Between a robot's shoulder and elbow runs a straight hollow link, with the arm's wiring inside.

Datum: the shoulder-side shoulder at z = 0, z toward the elbow; the shoulder's axis is parallel to x.

- Spigots: Ø105.9, 35 mm long, one from z = 0 and one ending in a shoulder at z = 356.
- Each spigot has a blind slot toward +x, 17.5 mm from its shoulder, for a Ø5 pin that fixes the angle.
- Outside: flush with the elbow's Ø115 neck; a soft collar also grips Ø115.
- Bending about x: 281 Nm lasting, 459 Nm peak.
- Stiffness: 157 N at z = 936 may lower that point by 0.3 mm at most through this part's bending.
- The joints are permanent.
- Number: 500 a year.

Stiffness decides the wall. With Ø115 outside and 5 mm of 6061, the second moment is 2.6 million mm⁴. The 157 N load then lowers the tool by 157 × (936³ − 580³) / (3 × 69,000 × 2.62 million) = 0.18 mm, inside the 0.3 allowed. Strength is no issue: 459 Nm gives 11 MPa at the bored ends.

The piece is sawn from extruded tube, and its ends are faced and bored. Each bore is Ø106 and 36 mm deep, which leaves a glue gap of 0.05 mm a side and 1 mm beyond the spigot. The bond then carries 459,000 / (π × 53² × 35) = 1.5 MPa.

One reamed cross hole near each end takes a pressed pin. Both holes face along the shoulder's axis, where bending stress is zero. The tube is painted outside.

The model, in CadQuery:

```python
"""Upper tube. Here z = 0 lies 10 mm from the brief's datum, toward the shoulder: the tube runs from z = 10 to z = 366."""

import cadquery as cq

UPPER_ARM = 520
LARGE_BRANCH, MEDIUM_BRANCH = 88, 66  # axis to the branch's face
EDGE, LEAD = 0.3, 0.5  # broken edge, lead-in
PRESS = 0.02
ARM_D, ARM_L = 115, UPPER_ARM - LARGE_BRANCH - MEDIUM_BRANCH
ARM_WALL = 5
ARM_SEAT = 106
LAP = 35
ROOT_T = 10
PIN = 5

ARM_PINS = (ROOT_T + LAP / 2, ARM_L - LAP / 2)

# A tube that is bored at each end for a spigot
tube = (
    cq.Workplane("XY", origin=(0, 0, ROOT_T))
    .circle(ARM_D / 2)
    .circle(ARM_D / 2 - ARM_WALL)
    .extrude(ARM_L - ROOT_T)
    .faces("<Z").workplane().hole(ARM_SEAT, LAP + 1)
    .faces(">Z").workplane().hole(ARM_SEAT, LAP + 1)
    .faces(">Z").edges().chamfer(LEAD)
    .faces("<Z").edges(cq.selectors.RadiusNthSelector(0)).chamfer(LEAD)
    .faces("<Z").edges(cq.selectors.RadiusNthSelector(1)).chamfer(EDGE)
)

# cross pins
pin_holes = (
    cq.Workplane("YZ", origin=(ARM_D / 2, 0, 0))
    .pushPoints([(0, z) for z in ARM_PINS])
    .circle((PIN - PRESS) / 2)
    .extrude(-((ARM_D - ARM_SEAT) / 2 + 0.5))
)

result = tube.cut(pin_holes)
```
